Between an air cylinder and a screwdriver's slide, this link pushes softly at first, then hard, and lifts the slide again. Datum: the upper face of the slide's tab, on the common vertical axis.
- Above: a piston rod with M6 thread from 26 to 42 mm up, secured by a jam nut 3 mm high.
- Below: the tab, 8 mm thick, with an 8 mm H7 bore that has a 0.4 mm lead-in on top.
- A coil spring, 14.5 mm outside and of 1.4 mm wire, stands on the tab and is 35 mm long as fitted.
- The slide, 0.8 kg, may rise 16 mm against the spring. After that the whole thrust, up to 121 N, must pass directly.
- On the return stroke the slide is lifted with up to 104 N if it sticks.
- A cycle for each screw, dry indoor air; 300 a year.

All the jobs lie on one axis, so this is a turned part. 303 stainless cuts well and needs no plating on its sliding fit.

From the top, a 15 mm collar holds the spring at 35 mm. Below it an 11 mm body guides the spring, whose inside is 11.7 mm. At 16 mm above the tab the body steps down to 7.95 mm, which slides in the tab's bore. That step is the hard stop: it lands on a ring of 34 mm² outside the bore's lead-in, so 121 N presses the tab with 3.5 MPa.

The thin part ends flush with the tab's underside, and an M6 thread goes on below it for a lock nut, which lifts the slide. The thread's relief, 4.6 mm across, is the weakest section: 104 N over 16.6 mm² is 6 MPa.

The upper end has an M6 socket that takes 12 mm of the piston rod's thread. With the jam nut, 15 of its 16 mm are used.

Were the part round all along, no spanner could hold it while the jam nut and the lock nut are tightened. So the collar has two milled flats, 13 mm across and over its full 3 mm of height, for a spanner no thicker than that, as the spring lies right below and the jam nut right above. The spring still seats on the collar: at the middle of each flat 0.65 mm of its 1.4 mm wire bears, and away from the flats all of it.

The model, in build123d:

```python
"""Push rod. Screwed onto the piston rod: it pushes the slide down through the spring, with the cylinder's whole thrust once its shoulder lands, and lifts it by the nut."""

from functools import cache
from math import radians, tan
from build123d import *

PITCH = {3: 0.5, 4: 0.7, 5: 0.8, 6: 1, 8: 1.25}
TAP_DRILL = {3: 2.5, 4: 3.3, 5: 4.2, 6: 5, 8: 6.8}
FLOAT = 16
TAB = (321, 329)
FLOAT_SPRING = (14.5, 1.4, 35, 46)  # outside, wire, fitted and free length: 19 to 47 N


@cache
def revolved(*profile):
    """A solid about z through (diameter, z) points."""
    with BuildPart() as part:
        with BuildSketch(Plane.XZ):
            Polygon(*[(d / 2, z) for d, z in profile], align=None)
        revolve(axis=Axis.Z)
    return part.part


def rounds(frames, *profile, mode=Mode.ADD):
    """Stands a round feature, given by (diameter, z) from one end to the other, on each frame."""
    feature = revolved((0, profile[0][1]), *profile, *[(0, profile[-1][1])] * bool(profile[-1][0]))
    with Locations(*frames):
        add(feature, mode=mode)


def groove(z, d, width):
    with Locations((0, 0, z)):
        add(revolved((d, 0), (d + 6, 0), (d + 6, width), (d, width)), mode=Mode.SUBTRACT)


def hole(frames, *profile):
    """A hole by (diameter, depth) points."""
    rounds(frames, *[(d, -depth) for d, depth in profile], mode=Mode.SUBTRACT)


def point(d, depth):
    """The end of a blind hole, as a 118 degree drill leaves it."""
    return (d, depth), (0, depth + d / 2 / tan(radians(59)))


def tapped(frames, size, engaged):
    """A blind thread for a screw that goes so far in."""
    thread = engaged + 2 * PITCH[size]
    hole(frames, (size, 0), (size, thread), (TAP_DRILL[size], thread), *point(TAP_DRILL[size], thread + 2 * PITCH[size]))


ORIGIN = [Location()]
ROD_GUIDE = 8
ROD_END, ROD_SHOULDER, SPRING_TOP = -18, TAB[0] - TAB[1], FLOAT_SPRING[2]  # from the tab's upper face
PUSH_ROD = [(5, ROD_END), (6, ROD_END + 0.5), (6, ROD_SHOULDER), (ROD_GUIDE - 0.05, ROD_SHOULDER), (ROD_GUIDE - 0.05, FLOAT), (11, FLOAT), (11, SPRING_TOP),
            (15, SPRING_TOP), (15, SPRING_TOP + 2.5), (14, SPRING_TOP + 3)]
PUSH_ROD_RELIEF, PUSH_ROD_SOCKET = (4.6, 2), 12  # with the jam nut, 15 of the piston rod's 16 of thread
PUSH_ROD_FLATS = 13  # across the collar, for a thin spanner

with BuildPart() as part:
    rounds(ORIGIN, *PUSH_ROD)
    groove(ROD_SHOULDER - PUSH_ROD_RELIEF[1], *PUSH_ROD_RELIEF)
    tapped([Pos(0, 0, PUSH_ROD[-1][1])], 6, PUSH_ROD_SOCKET)
    with Locations(*[(side * PUSH_ROD_FLATS, 0, SPRING_TOP + 1.5) for side in (-1, 1)]):
        Box(PUSH_ROD_FLATS, 16, 4, mode=Mode.SUBTRACT)  # only the collar reaches out so far

result = part.part
```
